A humanoid's hip pitch drive lies across the hip and must also swing sideways about a fore-aft roll axis. This part gives it the front support for that swing. Take the hip centre as datum. The drive body is a 124 mm cylinder centred there, with M4 threads 18.5 mm inboard, at 25 and 52 degrees above and below straight ahead. A 126 mm collar on the body ends 27 mm inboard. A bearing pin on the roll axis, with a 16 mm spigot 1.8 mm long and an M6 screw through it that ends 64.5 mm ahead, seats 73 mm ahead; the fixed yoke begins at 75 mm. The bearing's middle lies 83.5 mm ahead and passes up to 1.7 kN across the axis, up or down. Left and right hips together need 40 a year.

The load arrives on a short pin and has to spread into a thin round housing. I mill a saddle from 7075: a band 18 mm wide and 3.5 mm thick that wraps about 60 degrees above and below the front of the drive, with a solid nose for the pin.

The band starts 26 mm inboard, 1 mm clear of the collar. Its thickness takes the 2.5 mm deep heads of four sunk M4 screws. The pin's load makes 1.7 × 83.5 = 142 N m about the drive, or 142 / (4 × 0.062) = 570 N on each screw. The pin also stands 18.5 mm beside the screws, which twists the band by 1.7 × 18.5 = 31 N m. The outer two, 49 mm above and below the roll axis, take most of it: 31 × 0.049 / (2 × (0.026² + 0.049²)) = 250 N each, at right angles to the 570 N, so 620 N in all.

The nose is 30 mm high and reaches across from the band to the roll axis, since the threads lie 18.5 mm to one side. A 16 mm recess centres the pin. Behind it lie 9 mm of M6 thread, of which the pin's screw fills 71 − 64.5 = 6.5 mm. The shape is the same above and below, so the piece turned over fits the other hip.

CAD program (CadQuery, mm):

```python
"""Hip pivot. The front saddle: it carries the pin on which the yoke's bearing sits."""

import cadquery as cq

CLEAR = {4: 4.5}  # ISO 273, medium
SUNK_HEAD = 2.24  # ISO 10642, in diameters
SADDLE_SCREWS = (55, 78, 128, 155)  # degrees to each side, round the housing of the largest drive
D115_OD = 124  # housing
D115_PAD_AT = 56.5
SADDLE = 131
SADDLE_BAND = (-26, 4)
PIVOT_FACE = 73
DRUM_FACE = 75


def countersink(thread, depth):
    """A countersunk hole in the saddle, looking along -Y."""
    top = SUNK_HEAD * thread
    r = SADDLE / 2
    return (
        cq.Workplane("XY", origin=(D115_PAD_AT - DRUM_FACE, 0, 0))
        .polyline([
            (0, -r - 0.5),
            ((top + 1) / 2, -r - 0.5),
            (CLEAR[thread] / 2, -r + (top - CLEAR[thread]) / 2),
            (CLEAR[thread] / 2, -r + depth),
            (0, -r + depth),
        ])
        .close()
        .revolve(360, (0, 0), (0, 1))
    )


side = cq.Workplane("YZ").workplane(offset=SADDLE_BAND[0])
pivot = (
    side.circle(SADDLE / 2).extrude(15 - SADDLE_BAND[0])
    .union(side.center(-(PIVOT_FACE + 50) / 2, 0).rect(PIVOT_FACE - 50, 30).extrude(15 - SADDLE_BAND[0]))
    .edges("|X")
    .edges(cq.selectors.BoxSelector((-30, -65, -16), (20, -62, 16)))
    .fillet(8.5)
)

front = cq.Workplane("XZ").workplane(offset=32)
front_outline = (
    front.center(-3.5, 0).rect(37, 30).extrude(50)
    .edges("|Y and >X").fillet(8)
    .union(front.center((SADDLE_BAND[0] - 8) / 2, 0).rect(-8 - SADDLE_BAND[0], 160).extrude(50))
    .edges("|Y")
    .edges(cq.selectors.BoxSelector((-9, -100, -16), (-7, 0, 16)))
    .fillet(6.5)
)
pivot = pivot.intersect(front_outline)

pivot = pivot.cut(cq.Workplane("YZ").circle(D115_OD / 2).extrude(40, both=True))
pivot = pivot.cut(cq.Workplane("XZ").workplane(offset=PIVOT_FACE - 2).circle(8).extrude(2))
pivot = pivot.cut(cq.Workplane("XZ").workplane(offset=D115_OD / 2 - 2).circle(3).extrude(PIVOT_FACE - D115_OD / 2 + 2))

screw = countersink(4, 5)
for angle in SADDLE_SCREWS[2:]:
    for turn in (180 - angle, angle - 180):
        pivot = pivot.cut(screw.rotate((0, 0, 0), (1, 0, 0), turn))

result = pivot
```
